- Job: backs the foam seal of a cabinet door, and gives the door's latch something to pull on.
- Datum: centre of the door opening, in the plane of the inner faces of the tubes above and below it.
- The opening is 380 wide between posts and 248 high between tubes. The tubes' edges are rounded to a 4 mm radius. The posts reach 2.5 mm further into the cabinet than the tubes, and their edges are rounded to a 5 mm radius.
- The cabinet's floor lies 6 mm below the opening's lower edge and can carry the part.
- Seal: foam strip, 12 x 12, stuck on all round just inside the opening's edge. The door's lips press 3 mm into it.
- Latch: its tongue turns in behind the part on the left, and reaches out to 184 mm from the centre. Its depth is set to suit. It needs a hold of at least 10 mm.
- Hands reach through the opening to service the controls.
- Dusty workshop; 300 needed each year.

The seal needs an unbroken flat face all round the opening, so I make a one-piece frame, laser-cut from 3 mm S235. Four strips would need corner joints just where the foam must seal.

It is 380 wide, to fit between the posts, and 260 high. That laps the tubes by 6 mm above and below. Past their rounded edges this leaves 2 mm of flat contact, and the lower edge stands on the floor. It can then be welded to tubes and floor. At the sides it laps nothing: the posts' rounded edges leave a slit beside it, 0.7 mm at the narrowest. That lets it go in, but dust would pass there behind the foam, so both slits are filled with polyurethane sealant after painting, and wiped flush before the foam is stuck on. Silicone would leave a film on which the foam's glue doesn't hold.

The side strips are 18 wide. The foam takes 12 of that, and the inner edge lies 172 from the centre, so a tongue that reaches 184 gets 11.5 mm of hold past the broken edge. Above and below, the frame shows only 13 mm inside the opening, of which 12.5 stay flat, just enough to back the foam. This leaves a clear window of 344 x 222 for hands and tools. Its corners have a 6 mm radius. Left sharp from the laser, its edges would cut hands, so they are broken by 0.5 mm on both faces before the frame is welded in.

The part in CadQuery (millimetres):

```python
"""Door stop, drawn lying flat: y is up, and z = 3 is the face that lies on the tubes and carries the foam."""

import cadquery as cq

TOP = 395  # the pedestal's top above the floor
BOX = 450
POST = 35
RAIL = 30
TOP_PLATE = 12
RAIL_Z = 75
SPAN = BOX - 2 * POST
OPENING_Z, OPENING_TOP = RAIL_Z + RAIL, TOP - TOP_PLATE - RAIL
PANEL_H = OPENING_TOP - OPENING_Z
FLOOR, FLOOR_Z = 3, 96
DOOR_STOP, DOOR_STOP_W, DOOR_STOP_H, DOOR_STOP_LAP = 3, 18, 13, OPENING_Z - FLOOR_Z - FLOOR  # a frame behind the whole opening
DOOR_STOP_EDGE = 0.5  # the window's edges are broken by this much, for the hands that reach through

window_w, window_h = SPAN - 2 * DOOR_STOP_W, PANEL_H - 2 * DOOR_STOP_H
window = cq.Workplane("XY").rect(window_w, window_h).extrude(DOOR_STOP).edges("|Z").fillet(6)

frame = (
    cq.Workplane("XY")
    .rect(SPAN, PANEL_H + 2 * DOOR_STOP_LAP)  # the slits beside the posts are filled with sealant
    .extrude(DOOR_STOP)
    .cut(window)
)

door_stop = (
    frame.faces("|Z")
    .edges(
        cq.selectors.BoxSelector(
            (-window_w / 2 - 1, -window_h / 2 - 1, -1),
            (window_w / 2 + 1, window_h / 2 + 1, DOOR_STOP + 1),
        )
    )
    .chamfer(DOOR_STOP_EDGE)
)

result = door_stop
```
